- Purpose: insulating body of a small six-way socket at the edge of a pump controller board, for a rotor position monitor's ribbon cable.
- Origin: middle of the tail pattern, on the board. The plug enters from -Y; the board's edge is at Y = -3.4.
- Six contacts, 0.55 x 0.25 mm, 1.27 mm apart from X = -3.175 to 3.175. Tails alternate between Y = -1.27 and 1.27. In the mouth they lie 1.48 and 4.02 mm above the board, in the same order, and reach Y = -2.6. Behind the body they bend down; the lower ones return beneath it, up to 0.35 mm above the board.
- Plug: blades at those places, and a 1.4 mm peg, 3 mm long, at X = -4.575, 3.28 mm up.
- Push: 6 N.
- A screw's free zone starts at X = -5.65.
- UL 94 V-0, 0 to 50 °C, washed; 2,000 a year.

Six contacts on a 1.27 mm pitch leave little plastic between them, so the body is injection moulded in PBT-GF30 V0, which is stiff in thin sections.

The main block is 9.2 x 3.6 x 5.1 mm, and its mouth stands 0.2 mm over the board's edge. Six pockets, 0.9 x 1.4 mm and 3.1 mm deep, take the blades in two staggered rows. A 1.5 mm groove, open at the end face, takes the peg and keys the plug.

Behind the block a comb keeps the bent contacts apart. Its 0.5 mm teeth leave gaps of 0.77 mm, or 0.11 mm on each side of a contact. The underside is relieved by 0.45 mm between the end teeth, which clears the lower contacts by 0.1 mm and lets water out.

With a ridge on top and a tab at one end, the part measures 10.8 x 5.3 x 5.7 mm. The ridge ends 0.65 mm short of the screw's zone.

CAD program (FreeCAD, mm):

```python
"""Monitor socket."""

import FreeCAD as App
import Part
from FreeCAD import Vector

PITCH = 2.54
GRIP = 0.04
MICRO_PITCH = 1.27
MICRO_AXIS_Z = 2.75
MICRO_STANDOFF = 0.45
MICRO_BODY, MICRO_RIDGE, MICRO_RIDGE_CUT, MICRO_TAB = (9.2, 3.6, 5.1), (10, 1.7, 5.7), (6.4, 0.85), (0.8, 1.6, 2.2)
COMB_DEEP, COMB_ROOT, COMB_H, TOOTH_T, TOOTH_H, COMB_FOOT_H = 1.7, 0.5, 4.6, 0.5, 3.4, 0.8
MICRO_POCKET, MICRO_POCKET_DEEP, MICRO_LEG_W, MICRO_LEG_T, MICRO_LEG_IN = (0.9, 1.4), 3.1, 0.55, 0.25, 2.6
MICRO_KEY_AT, MICRO_KEY_D = (-4.575, 0.53), 1.5  # takes the plug's polarising peg


def make_box(length, width, height, x, y, z):
    """A box centred on x, with its low sides at y and z."""
    return Part.makeBox(length, width, height, Vector(x - length / 2, y, z))


ways = 6
places = [((k - (ways - 1) / 2) * MICRO_PITCH, PITCH * (k % 2 - 0.5)) for k in range(ways)]

body = make_box(*MICRO_BODY, 0, -MICRO_BODY[1], 0)
ridge = make_box(*MICRO_RIDGE, 0, -MICRO_RIDGE[1], 0)
# tab at the end away from the plug's peg
tab = Part.makeBox(*MICRO_TAB, Vector(MICRO_RIDGE[0] / 2, -MICRO_TAB[1], 0))

# comb that parts the bent contacts, with a low foot at each end
comb = []
for k in range(ways + 1):
    x = (k - ways / 2) * MICRO_PITCH
    tooth_h = COMB_FOOT_H if k in (0, ways) else TOOTH_H
    comb.append(make_box(TOOTH_T, COMB_ROOT, COMB_H, x, 0, 0))
    comb.append(make_box(TOOTH_T, COMB_DEEP, tooth_h, x, 0, 0))

housing = body.multiFuse([ridge, tab] + comb).removeSplitter()

# the ridge is narrower between its ends
housing = housing.cut(make_box(*MICRO_RIDGE_CUT, MICRO_RIDGE[2], 0, -MICRO_RIDGE[1], MICRO_BODY[2]))
housing = housing.cut(
    make_box(ways * MICRO_PITCH - TOOTH_T, 2 * MICRO_BODY[1], MICRO_STANDOFF, 0, -MICRO_BODY[1], 0))

# pockets in the mouth, each with a slot that grips its contact's leg
leg_w, leg_t = MICRO_LEG_W - GRIP, MICRO_LEG_T - GRIP
for x, y in places:
    z = MICRO_AXIS_Z + y
    pocket = make_box(MICRO_POCKET[0], MICRO_POCKET_DEEP, MICRO_POCKET[1],
                      x, -MICRO_BODY[1], z - MICRO_POCKET[1] / 2)
    slot = make_box(leg_w, MICRO_LEG_IN + COMB_DEEP / 2, leg_t, x, -MICRO_LEG_IN, z - leg_t / 2)
    housing = housing.cut(pocket).cut(slot)

key = Part.makeCylinder(MICRO_KEY_D / 2, MICRO_POCKET_DEEP,
                        Vector(MICRO_KEY_AT[0], -MICRO_BODY[1], MICRO_AXIS_Z + MICRO_KEY_AT[1]),
                        Vector(0, 1, 0))
housing = housing.cut(key)

result = housing.removeSplitter()
Part.show(result)
```
